A tall carousel stands on two side frames and tends to sway sideways. Front and rear, one beam ties their tops together and has to keep the corners square.

Datum is the beam's middle. The posts are 110 mm wide and centred 1,087 mm to each side; the beam should end flush with their outer faces. At each post four M10 bolts, on 70 mm across and 166 mm up, clamp it under a steel plate of 110 x 200 mm. The posts end 157 mm above the bolts' centre.

A 1 kN push at the top, 4.11 m above the floor, is shared by both beams. The rear one also carries a motor cable on two clips, 700 and 950 mm left of the middle, seen from behind, and 70 mm above it, with 4.2 mm tapping screws. Make 120 a year.

Stiff corners need depth more than metal. With hinged feet, each beam end takes 1 kN x 4.11 m / 4 = 1.03 kN m.

A channel folded from 1.5 mm DC01, 230 mm deep with 45 mm legs, has a section modulus of about 28 cm³. The stress is then 37 MPa, so thin sheet is enough. It has about six times the stiffness of a 50 x 80 tube tie.

The depth also suits the clamp plates. Between the folds, with their 3 mm inside radius, the web is flat over 221 mm, so the 200 mm plate lies inside. The legs point away from the posts and leave the web flat on them.

The beam is 2,284 mm long and ends flush with the frames. Its 11 mm holes leave play for frames that don't stand quite true, and the clamped plates hold by friction. Both beams get the two 3.3 mm clip holes, so they are alike.

The model, in CadQuery:

```python
"""Head beam, drawn lying on its web: Y points up in the machine, and Z away from the posts. The origin is the middle of the face that lies on the posts."""

import cadquery as cq

POST_W = 110
FRAME_IN = 1032
FRAME_OUT, FRAME_X = FRAME_IN + POST_W, FRAME_IN + POST_W / 2
LONG_BEND_R = 3  # inside radius of the long folds
HEAD_BEAM_H, HEAD_BEAM_LEG, HEAD_BEAM_T = 230, 45, 1.5
PILOT = 3.3
FOOT_BOLTS = (70, 166)
STAY_Z = 4110
HEAD_CLIP_XS = (700, 950)
HEAD_CLIP_Z = 4180


def grid(across, up):
    return [(u * across / 2, v * up / 2) for u in (-1, 1) for v in (-1, 1)]


def channel(length, web, leg, t, radius=None):
    """A folded U along X with its back on the XY plane and its legs toward +Z; the inside radius is one thickness, unless given."""
    radius = radius or t
    inside = (
        cq.Workplane("XY", origin=(0, 0, t))
        .box(length, web - 2 * t, leg - t, centered=(True, True, False))
        .edges("|X and <Z")
        .fillet(radius)
    )
    return (
        cq.Workplane("XY")
        .box(length, web, leg, centered=(True, True, False))
        .edges("|X and <Z")
        .fillet(radius + t)
        .cut(inside)
    )


beam = (
    channel(2 * FRAME_OUT, HEAD_BEAM_H, HEAD_BEAM_LEG, HEAD_BEAM_T, LONG_BEND_R)
    .copyWorkplane(cq.Workplane("XY", origin=(0, 0, HEAD_BEAM_T)))
    .pushPoints([(x + u, v) for x in (-FRAME_X, FRAME_X) for u, v in grid(*FOOT_BOLTS)])
    .hole(11)
    .copyWorkplane(cq.Workplane("XY", origin=(0, 0, HEAD_BEAM_T)))
    .pushPoints([(-x, HEAD_CLIP_Z - STAY_Z) for x in HEAD_CLIP_XS])
    .hole(PILOT)
)

result = beam
```
